On a spray robot's shoulder axis, this loose wheel passes a wrist motor's turn from a short chain to a long belt in the upper arm. Distances are from the wheel's inner end.

- It turns on two ball bearings, 25 × 37 × 7, with a 9 mm spacer between them; together they fill its 23 mm length.
- Chain: 05B, 8 mm pitch, middle at 5.9 mm, plates 7.1 mm high, 8.6 mm over the pins. Its connecting link is 10 mm wide, with the clip toward the wheel's inner end. The motor's sprocket has 16 teeth and must turn 1.25 times as fast.
- Belt: 5 mm pitch HTD, 9 mm wide, from 12.5 to 21.5 mm, to an equal 48-tooth row at the elbow.
- The belt must not climb off either way. A bought flange ring, 69 × 81 × 1, is available for the outer end.
- Peak torque is 15 Nm.
- Paint mist reaches it, and 60 are needed a year.

The chain decides the material. Its rollers would wear aluminium teeth, so the whole wheel is C45, turned from bar.

The ratio asks for 20 sprocket teeth against the motor's 16. At 15 Nm the chain pulls 590 N and the belt 390 N.

The sprocket's teeth are 2.7 mm wide, in a chain that is 3 mm wide inside. Square sides would leave only 0.15 mm to spare on each side, so the plates could catch on them and the chain could climb. Both sides of the teeth are therefore rounded toward the tips with a radius of 8 mm, which takes 0.8 mm off each side at the tip. The tips are 1.1 mm wide, and enter the chain with 0.95 mm to spare on each side.

Beside the sprocket there is little room. Midway between two pins the chain's plates reach in to a radius of 21.7 mm, and the bearings' bore takes 18.5 mm. A hub of 41 mm diameter leaves a 2 mm wall and 1.2 mm of air under the plates.

A flange of 81 mm, 1 mm thick, is left standing between sprocket and belt row and guides the belt's inner edge. The outer edge gets the bought ring, rolled onto a 69 mm spigot after the teeth are cut. It couldn't be solid too: the cutter has to enter the 10 mm wide belt row from that end.

The bore runs straight through at one size, so both bearings line up.

The model, in FreeCAD:

```python
"""Shoulder idler."""

import math
import FreeCAD as App
import Part
from FreeCAD import Vector

X = Vector(1, 0, 0)
Z = Vector(0, 0, 1)
BEARINGS = {"6001": (12, 28, 8), "6005": (25, 47, 12), "6204": (20, 47, 14), "6800": (10, 19, 5), "6801": (12, 21, 5), "6804": (20, 32, 7),
            "6805": (25, 37, 7), "6904": (20, 37, 9), "7009": (45, 75, 16), "32018": (90, 140, 32)}  # ISO 15 and ISO 355: bore, outside, width


def housing_fit(bearing):
    """N7 round the bearing's outer ring."""
    outside = BEARINGS[bearing][1]
    return outside - (0.02 if outside > 30 else 0.01)


def polar(radius, angle):
    return radius * math.cos(math.radians(angle)), radius * math.sin(math.radians(angle))


def both(size):
    return -size, size


BELTS = {8: (0.69, 2.6), 5: (0.57, 1.7)}  # HTD pitch: pitch line over the tips, back
GROOVES = {8: (2.65, 3.6, 7, 0.9), 5: (1.6, 2.2, 6, 0.5)}  # ISO 13050, H8M and H5M: radius at the bottom, depth, angle of the flanks, radius at the tips
CHAINS = {"05B": (8, 5, 3, 7.1, 8.6), "06B": (9.525, 6.35, 5.72, 8.2, 13.5),
          "084": (12.7, 7.75, 4.88, 11.2, 14.8)}  # ISO 606: pitch, roller, inner width, plate height, width over the pins
WRIST_CHAIN_TEETH = (16, 20)
IDLER_TEETH = 48
SHIM_T = 1
IDLER_W = 23
FLANGE_W = 1
IDLER_SPIGOTS, IDLER_FLANGES = (41, 69), (52, 81)  # on the chain's side and on the belt's; this wheel has no flange of 52
WRIST_CHAIN_X = 6.4
TOOTH_SIDE = 8, 0.8  # the radius that rounds both sides of the sprocket's teeth, and what it takes off each side at the tip


def turned(profile):
    """Revolves a half section (radius, z), drawn counter-clockwise."""
    points = [Vector(r, 0, z) for r, z in profile]
    return Part.Face(Part.makePolygon(points + points[:1])).revolve(Vector(0, 0, 0), Z, 360)


def steps(start, outside):
    """A half section from (diameter, z at which it ends) along the outside."""
    ends = [start] + [z for _, z in outside]
    return [(d / 2, z) for k, (d, _) in enumerate(outside) for z in ends[k:k + 2]] + [(0, ends[-1]), (0, start)]


def pulley_d(teeth, pitch):
    return round(teeth * pitch / math.pi - 2 * BELTS[pitch][0], 2)


def groove(tip, form, z=0.0):
    """The edges of one tooth space on +x, counter-clockwise round the wheel: tip radius, flank, round bottom, flank, tip radius."""
    bottom, depth, angle, corner = form
    centre, flank = Vector(tip / 2 - depth + bottom, 0, z), Vector(*polar(1, angle), 0)
    across = Z.cross(flank)
    start = centre + across * (bottom + corner)
    run = math.sqrt((tip / 2 - corner) ** 2 - start.dot(across) ** 2) - start.dot(flank)
    fillet_centre = start + flank * run
    low, high = centre + across * bottom, fillet_centre - across * corner
    crest = fillet_centre + Vector(fillet_centre.x, fillet_centre.y, 0).normalize() * corner
    middle = fillet_centre + (high + crest - fillet_centre * 2).normalize() * corner
    other = lambda p: Vector(p.x, -p.y, z)
    curves = [Part.Arc(other(crest), other(middle), other(high)), Part.LineSegment(other(high), other(low)),
              Part.Arc(other(low), centre - X * bottom, low), Part.LineSegment(low, high), Part.Arc(high, middle, crest)]
    return [curve.toShape() for curve in curves]


def toothed(tip, teeth, form, low, high):
    """A wheel with tooth spaces of this form; a tooth stands on +x."""
    origin = Vector(0, 0, 0)
    space = [edge.rotated(origin, Z, 180 / teeth) for edge in groove(tip, form, low)]
    start = space[0].Vertexes[0].Point
    tooth = [Part.Arc(Vector(start.x, -start.y, low), Vector(tip / 2, 0, low), start).toShape(), *space]
    wire = Part.Wire([edge.rotated(origin, Z, 360 * k / teeth) for k in range(teeth) for edge in tooth])
    return Part.Face(wire).extrude(Z * (high - low))


def belt_teeth(teeth, pitch, low, high):
    return toothed(pulley_d(teeth, pitch), teeth, GROOVES[pitch], low, high)


def pitch_d(chain, teeth):
    return CHAINS[chain][0] / math.sin(math.pi / teeth)


def sprocket_form(chain, teeth):
    """ISO 606: the diameter over the tips, and the tooth space."""
    roller = CHAINS[chain][1]
    tip = round(pitch_d(chain, teeth) + 0.55 * roller)
    return tip, (0.51 * roller, (tip - pitch_d(chain, teeth) + roller) / 2, 23, 0.6)


def tooth_sides(tip, width, middle):
    """The half section of a sprocket's teeth; its rounded sides run on a little past the tips."""
    radius, relief = TOOTH_SIDE
    start, rim = tip / 2 - math.sqrt(radius ** 2 - (radius - relief) ** 2), tip / 2 + 0.3
    at = lambda r, side: Vector(r, 0, middle + side * (width / 2 - (radius - math.sqrt(radius ** 2 - (r - start) ** 2))))
    top, bottom = Vector(0, 0, middle + width / 2), Vector(0, 0, middle - width / 2)
    curves = [Part.Arc(at(start, -1), at((start + rim) / 2, -1), at(rim, -1)),
              Part.LineSegment(at(rim, -1), at(rim, 1)),
              Part.Arc(at(rim, 1), at((start + rim) / 2, 1), at(start, 1)),
              Part.LineSegment(at(start, 1), top), Part.LineSegment(top, bottom), Part.LineSegment(bottom, at(start, -1))]
    return Part.Face(Part.Wire([curve.toShape() for curve in curves]))


def chain_teeth(chain, teeth, middle):
    """Their rounded sides lead them in between the chain's plates."""
    (tip, form), width = sprocket_form(chain, teeth), tooth_width(chain)
    wheel = toothed(tip, teeth, form, *[middle + z for z in both(width)])
    # The revolved section starts in a tooth space, so that its seam crosses no tooth
    section = tooth_sides(tip, width, middle).rotated(Vector(0, 0, 0), Z, 180 / teeth)
    return wheel.common(section.revolve(Vector(0, 0, 0), Z, 360))


def tooth_width(chain):
    return round(0.91 * CHAINS[chain][2], 1)


def bore(d, low, high, lead_in=0.3):
    r = d / 2
    return turned([(0, low), (r + lead_in, low), (r, low + lead_in), (r, high - lead_in), (r + lead_in, high), (0, high)])


IDLER_ROWS = [(FLANGE_W, (IDLER_W - FLANGE_W) / 2), ((IDLER_W + FLANGE_W) / 2, IDLER_W - FLANGE_W)]
IDLER_CHAIN_Z = WRIST_CHAIN_X - SHIM_T / 2


def make_shoulder_idler():
    """A sprocket for the motor's chain, a flange, and a row for the upper arm's belt with a spigot for a rolled-on flange."""
    small, large = IDLER_ROWS
    idler = turned(steps(0, [(IDLER_SPIGOTS[0], small[1]), (IDLER_FLANGES[1], large[0]), (IDLER_SPIGOTS[1], IDLER_W)]))
    idler = idler.fuse(chain_teeth("05B", WRIST_CHAIN_TEETH[1], IDLER_CHAIN_Z))
    idler = idler.fuse(belt_teeth(IDLER_TEETH, 5, *large)).removeSplitter()
    return idler.cut(bore(housing_fit("6805"), 0, IDLER_W)).removeSplitter()


result = make_shoulder_idler()
Part.show(result)
```
